- Closes the bottom of the sample chamber in a drill's stem, and guides two push rods through it.
- Datum: stem axis, and the rods' hinges at z = 0.
- Stem: bore reamed to 14.5 mm.
- Rods: stainless steel, 4 × 4 mm, centred 4.4 mm each side of the axis; they slide 1.5 mm each way at 100 rpm.
- Each hinge can push its rod outward with 360 N, so support must begin close above it.
- Return springs: their legs lie beside the rods, out to a radius of 6.05 mm, and rise to z = 7.7 at the top of the stroke.
- Chamber: its outlet starts at z = 32.5. A 1 mm rubber wiper lies between plug and sample.
- The outlet's cover needs two M2 threads at z = 19.5 and 26.5, on one side.
- Fine, dry soil. 3 a year.

The plug is a bearing and a seal at once. Phosphor bronze slides on stainless steel without seizing, and the round body is turned to 14.46 mm for the reamed bore.

The rods run in closed square ways of 4.04 mm, drilled and broached. Open slots would be simpler but would let soil fall past. The plug is 27 mm long, from z = 3.5 to 30.5, so a rod's foot can tilt outward by only 0.04 / 27 = 1.5 mrad.

Support has to start at 3.5 mm, yet the springs rise to 7.7. So the lowest 5 mm is hollowed to a 12.4 mm skirt: the spring legs move inside it while its wall still backs the rods' outer faces. Outside each way only 0.8 mm of bronze is left, and 0.5 mm at its corners, but the stem's bore backs that.

The two cover threads run into the 4.8 mm web between the ways. A third M2 thread, on the opposite side at z = 23, fixes the plug through the stem's wall.

The part in build123d (millimetres):

```python
"""Floor plug. Its closed ways shut the chamber's floor. Its skirt reaches down round the springs, and holds the rods against their outward push just above the hinges.
Drawn from its lower end, which lies 3.5 above the hinges; FLOOR_PLUG and HATCH_SCREWS count from 158.5 below the hinges."""

import math
from build123d import *

PITCH = {1.6: 0.35, 2: 0.4, 2.5: 0.45, 3: 0.5, 4: 0.7, 5: 0.8, 6: 1.0}
BAR, BAR_IN = 4, 2.4
BAR_MID = BAR_IN + BAR / 2
FLOOR_PLUG = (162, 189)
FLOOR_SKIRT = 5
FLOOR_SKIRT_BORE = 12.4
PLUG_THREAD = 4
GUIDE_D = 14.46
GUIDE_WAY = BAR + 0.04
HATCH_SCREWS = (178, 185)
BELOW = (Align.CENTER, Align.CENTER, Align.MAX)


def facing(at, normal):
    """An upright plane at a point; its y is the piece's z."""
    return Plane(at, Vector(0, 0, 1).cross(Vector(normal)), normal)


def outline(*corners):
    """A sketch through corners (x, y); a third number rounds that corner, or chamfers it if negative."""
    with BuildSketch() as sketch:
        Polygon(*[c[:2] for c in corners], align=None)
        for x, y, size in (c for c in corners if len(c) > 2):
            corner = sketch.vertices().sort_by_distance((x, y, 0))[0]
            fillet(corner, size) if size > 0 else chamfer(corner, -size)
    return sketch.sketch


def turned(*corners, mode=Mode.ADD):
    """Revolves a half section (radius, z) about z."""
    revolve(Plane.XZ * outline(*corners), Axis.Z, mode=mode)


def block(xs, ys, zs, mode=Mode.ADD):
    with Locations((min(xs), min(ys), min(zs))):
        Box(abs(xs[1] - xs[0]), abs(ys[1] - ys[0]), abs(zs[1] - zs[0]), align=Align.MIN, mode=mode)


def holes(spots, d, depth, face):
    with Locations(face), Locations(*spots):
        Cylinder(d / 2, depth, align=BELOW, mode=Mode.SUBTRACT)


def tapped(spots, d, depth, face):
    """Blind threads, drilled three pitches deeper."""
    holes(spots, d, depth, face)
    holes(spots, d - PITCH[d], depth + 3 * PITCH[d], face)


def stem_side(y, z=0):
    return facing((0, y, z), (0, math.copysign(1, y), 0))


FLOOR_SCREW_Z = sum(HATCH_SCREWS) / 2


def member_ways(size, zs):
    for s in (1, -1):
        block((s * BAR_MID - size / 2, s * BAR_MID + size / 2), (-size / 2, size / 2), zs, Mode.SUBTRACT)


with BuildPart() as plug:
    length = FLOOR_PLUG[1] - FLOOR_PLUG[0]
    turned((0, FLOOR_SKIRT), (FLOOR_SKIRT_BORE / 2, FLOOR_SKIRT), (FLOOR_SKIRT_BORE / 2, 0), (GUIDE_D / 2, 0), (GUIDE_D / 2, length, -0.15), (0, length))
    member_ways(GUIDE_WAY, (0, length))
    tapped([(0, FLOOR_SCREW_Z - FLOOR_PLUG[0])], 2, PLUG_THREAD, stem_side(-GUIDE_D / 2))
    tapped([(0, z - FLOOR_PLUG[0]) for z in HATCH_SCREWS], 2, 5.5, stem_side(GUIDE_D / 2))

result = plug.part
```
